Fixed tube through the hollow motor shaft of a robot joint. It leads the cable, and carries the magnet ring that tells the joint's angle.

- Datum: upper face of the steel output hub, z upward.
- Hub bore 12 H7, from z = -12.85 to 0. Below it a flange with a 12.5 mm hole ends at -27.85.
- Rubber bushes for a 10 mm hole line both ends; their lips are 0.8 mm thick, and the lower one ends level with the flange.
- Grease seal for a 16 mm shaft, free lip 15.4 mm, at z = 14.5. It turns with the motor and comes on over the tube's upper end.
- Spinning parts with a 15 mm bore surround the tube from z = 23 to 68.7.
- Steadying ball bearing 12 x 18 x 4, underside at z = 69.05.
- Magnet carrier with an M12 x 0.5 thread, top at z = 82.25.
- The tube must never slip in the hub. 3,000 rpm around it; 1,800 a year.

Any slip between tube and hub is an error in the joint's angle, so the fit comes first. The lower end is 12.036 h6 in the 12 H7 bore, 0.007 to 0.036 mm tight over both bands, and goes in until a 14 mm shoulder meets the hub.

The tube is 109.3 mm long with a 10 mm bore. At 14 mm outside it keeps 0.5 mm a side from the spinning parts. The seal's lip has to travel down most of this length over a sharp thread. I let it pass free: thread and body are smaller than its 15.4 mm, and only at the bottom does a 15° cone spread it onto a 16 mm track.

That track needs a hard skin. The lip rubs it at up to 2.5 m/s, and plain stainless tube stays below 30 HRC where a shaft seal wants about 45, so it would wear a groove and let grease past. So I have track and cone hard-chromed: the track is turned to 15.9 mm, plated, and ground back to 16 mm, which leaves 0.05 mm of chrome.

At the top the tube steps down to an 11.99 mm journal for the steadying bearing, then to 6.5 mm of M12 x 0.5. The carrier can clamp the bearing's inner ring against the step. Stainless tube brings the bore with it; it is sawn, turned, threaded, hard-chromed on track and cone, and ground on track and seats.

The part in FreeCAD (millimetres):

```python
"""Large cable tube. z = 0 is where the joint's axis and neck cross; the brief's datum, the hub's upper face, lies at z = -39.15."""

import math

import FreeCAD as App
import Part
from FreeCAD import Vector

SEAM = 9  # band and turning gap
COLLAR = 8.5
PLAY = 0.015
ENCODER_PRESS = 0.018  # on the radius, at the tightest: cable tube in hub and motor carrier on shaft, whose grip alone keeps the encoder rings from turning
PILOT = 0.004  # on the radius, off the seats that centre the gear and the encoders
PILLAR = 14
BOARD_T = 1.6
LIP = 5
CAM_SEAL_W = 7
ROLLER_W = 10
FLANGE_WEB = 7.5
HUB_SHOULDER = 2.5
HUB_SPIGOT = 2.5
FRICTION_T = 0.15  # shim under the flexspline
CAM_SEAL_Z = -6
TRACK_STEP, TRACK_LEAD, TRACK_OVER = 1, 15, 2  # the cam seal's track stands proud of the tube: the lip passes thread and shoulder free, and is spread by a cone
MAGNET_OVER = 2  # the magnets stand out of the stack at each end
PLATE_T = 9.8
STEADY_Z = 6.3
MAGNET = (15, 29, 1)
READER_H = 0.9
READER_GAP = 0.5
CARRIER_T = 1.5
TUBE_THREAD = 6.5
GROMMET_T = 0.8


class JointSize:
    """One size of joint. Its axis is z with the lid on top, its neck points along x, and the two cross at the origin."""

    def __init__(self, out, steady, cam_seal, tube_bore, gear, motor, motor_lift):
        self.out = out  # origin to the output end
        self.steady = steady  # bore, outside
        self.cam_seal = cam_seal
        self.tube_bore = tube_bore
        self.gear = gear  # toothed ring's outside and width, pitch circle, cup's length, boss diameter, thickness and bore
        self.motor = motor  # outside, stack, end winding, stator's bore, rotor's bore, bare rim
        self.motor_lift = motor_lift  # gear to the lower end winding

        self.z_coupling = -self.out - SEAM
        self.z_web = self.z_coupling + COLLAR - FLANGE_WEB
        self.z_roller = LIP - self.out
        self.z_ledge = self.z_roller + ROLLER_W
        self.z_cup = self.z_ledge + HUB_SHOULDER
        self.z_hub = self.z_cup - FRICTION_T
        self.z_gear = self.z_cup + self.gear[3]
        self.z_stack = self.z_gear + self.motor_lift + self.motor[2]
        self.z_rear = self.z_stack + self.motor[1] + MAGNET_OVER + 2
        self.z_plate = self.z_rear + PLATE_T
        self.z_steady = self.z_plate + STEADY_Z
        self.z_board = self.z_plate + PILLAR
        self.z_output_ring = self.z_board + BOARD_T + READER_H + READER_GAP
        self.z_tube = (self.z_web + GROMMET_T, self.z_output_ring + MAGNET[2] + CARRIER_T)
        self.z_cam_seal = self.z_gear + CAM_SEAL_Z
        self.z_track = (self.z_cam_seal - CAM_SEAL_W - TRACK_OVER, self.z_cam_seal - TRACK_STEP / math.tan(math.radians(TRACK_LEAD)))
        self.track_r, self.tube_end_r = self.cam_seal[0] / 2, self.steady[0] / 2
        self.tube_r = self.track_r - TRACK_STEP


LARGE = JointSize(
    out=59, steady=(12, 18), cam_seal=(16, 28), tube_bore=10,
    gear=(70, 7.5, 50.8, 28.8, 32, 4.3, 16), motor=(70, 10, 5, 51, 40, 2), motor_lift=7.5)


def corners(profile):
    """The corners of a turned profile; a third number chamfers that corner."""
    points = []
    for k, (r, z, *edge) in enumerate(profile):
        for other in (profile[k - 1], profile[(k + 1) % len(profile)]) if edge else ():
            share = edge[0] / math.dist((r, z), other[:2])
            points.append((r + (other[0] - r) * share, z + (other[1] - z) * share))
        if not edge:
            points.append((r, z))
    return points


def half_section(profile):
    points = [Vector(r, 0, z) for r, z in corners(profile)]
    return Part.Face(Part.makePolygon(points + points[:1]))


def cable_tube_profile(j):
    """Pressed into the hub to a shoulder; its track runs in the cam's seal, its top in the steady bearing, with a fine thread for the output carrier."""
    (low, top), bore, hub = j.z_tube, j.tube_bore / 2, j.z_hub + HUB_SPIGOT
    seat, journal, crest = j.tube_end_r + ENCODER_PRESS, j.tube_end_r - PILOT, j.tube_end_r - PLAY
    track = [(j.tube_r, j.z_track[0]), *[(j.track_r, z) for z in j.z_track], (j.tube_r, j.z_cam_seal)]  # drawn over its hard chrome, 0.05 thick once ground
    return [(bore, low), (seat, low, 0.4), (seat, hub), (j.tube_r, hub), *track, (j.tube_r, j.z_steady - 1), (j.tube_r - 0.15, j.z_steady), (journal, j.z_steady),
            (journal, top - TUBE_THREAD - 0.5), (crest, top - TUBE_THREAD), (crest, top, 0.3), (bore, top)]


j = LARGE

tube = half_section(cable_tube_profile(j)).revolve(Vector(0, 0, 0), Vector(0, 0, 1), 360)

result = tube
Part.show(result)
```
